This shaft carries a wheel motor's rotor and drives three acetal planet gears. It runs in grease at up to 810 rpm and passes 0.6 N·m at peak.

Positions along the axis, from the outer face of the bearing next to the gears, positive toward the gears:
- Bearing 686 (6 mm bore) from −5 to 0; bearing 696 (6 mm bore) from −18 to −13.
- The rotor's aluminium hub, bored 5.98 mm, from −25 to −18; it must hold by friction.
- Planets from 2 to 10: 38 teeth, module 0.8, 20°, shifted by −0.4 module, on centres 19.2 mm from the axis. The reduction calls for 10 teeth here.
- A fixed wall at 11.
- The shaft is fitted from the motor's side, through an 11 mm hole between 0 and 1.

Quantity: 150,000 a year.

Ten teeth of module 0.8 leave a root only 6.6 mm across, barely more than the bearings' bore. A separate pinion would have almost no wall, so shaft and gear are one piece of C45: turned, hobbed, hardened, and ground on the journal.

- **Teeth:** shifted by +0.4 module, which all but removes the undercut that ten teeth would otherwise have. The tips are 10.24 mm across and pass the 11 mm hole. Each of three meshes carries 0.6 / 0.004 / 3 = 50 N. Hardening is for wear.
- **Journal:** 6.008 mm along its whole length. It is tight in both bearings and 0.028 mm tight in the rotor's hub. Torsion is 16 × 600 / (π × 6³) = 14 MPa.
- **Shoulder:** the tooth ends, reduced to 7.8 mm across, stop the bearing at 0 without rubbing its outer ring.
- **Length:** 35.4 mm. The toothed end stops 0.6 mm short of the wall and still covers the planets' full width.

The model, in build123d:

```python
"""Sun shaft. z runs toward the gears; the brief's zero, the outer face of the bearing next to them, is at z = 59."""

import math
from build123d import *

BOTH = (-1, 1)
CUT = Mode.SUBTRACT


def polar(r, angle, x=0, y=0):
    return (x + r * math.cos(math.radians(angle)), y + r * math.sin(math.radians(angle)))


MODULE = 0.8
SUN = 10
SHIFT = 0.4
RING_Z = 60
TUBE_LIP_Z = 59
SHAFT_D = 6
SHAFT_Z = 34
CARRIER_Z = 70
SEAT_FIT = 0.004


def gear(module, teeth, shift=0.0, thinner=0.1, tip=1.0, root=1.25):
    """An involute wheel of 20 degrees, with a tooth on +x."""
    pressure = math.radians(20)
    pitch = module * teeth / 2
    base, low, high = pitch * math.cos(pressure), pitch - (root - shift) * module, pitch + (tip + shift) * module
    involute = lambda a: math.tan(a) - a
    half = lambda r: math.degrees((module * (math.pi / 2 + 2 * shift * math.tan(pressure)) - thinner) / (2 * pitch) + involute(pressure) - involute(math.acos(min(base / r, 1))))
    start, step, edges = max(base, low), 360 / teeth, []
    flank = [start, 0.55 * start + 0.45 * high, high]
    for a in (k * step for k in range(teeth)):
        for side in BOTH:
            edges.append(Edge.make_three_point_arc(*(polar(r, a + side * half(r)) for r in flank)))
            if low < start:
                edges.append(Edge.make_line(polar(low, a + side * half(low)), polar(start, a + side * half(low))))
        edges.append(Edge.make_line(polar(high, a - half(high)), polar(high, a + half(high))))
        edges.append(Edge.make_line(polar(low, a + half(low)), polar(low, a + step - half(low))))
    face = Face(Wire(edges))
    return face if face.normal_at().Z > 0 else -face


SUN_R, SUN_END = MODULE * (SUN / 2 + 1 + SHIFT), CARRIER_Z - 0.6
SUN_PROFILE = [(SHAFT_D / 2 - 0.3, SHAFT_Z), (SHAFT_D / 2 + SEAT_FIT, SHAFT_Z + 0.6), (SHAFT_D / 2 + SEAT_FIT, TUBE_LIP_Z), (3.9, TUBE_LIP_Z), (3.9, TUBE_LIP_Z + 0.7), (SUN_R, RING_Z + 0.6), (SUN_R, SUN_END - 0.4), (SUN_R - 0.4, SUN_END)]

with BuildPart() as shaft:
    with BuildSketch(Plane.XZ):
        Polygon((0, SHAFT_Z), *SUN_PROFILE, (0, SUN_END), align=None)
    revolve(axis=Axis.Z)
    with BuildSketch(Plane.XY.offset(TUBE_LIP_Z)):
        Circle(SUN_R + 1)
        add(gear(MODULE, SUN, SHIFT, 0.05, 1.1), mode=CUT)
    extrude(amount=SUN_END - TUBE_LIP_Z, mode=CUT)

result = shaft.part
```
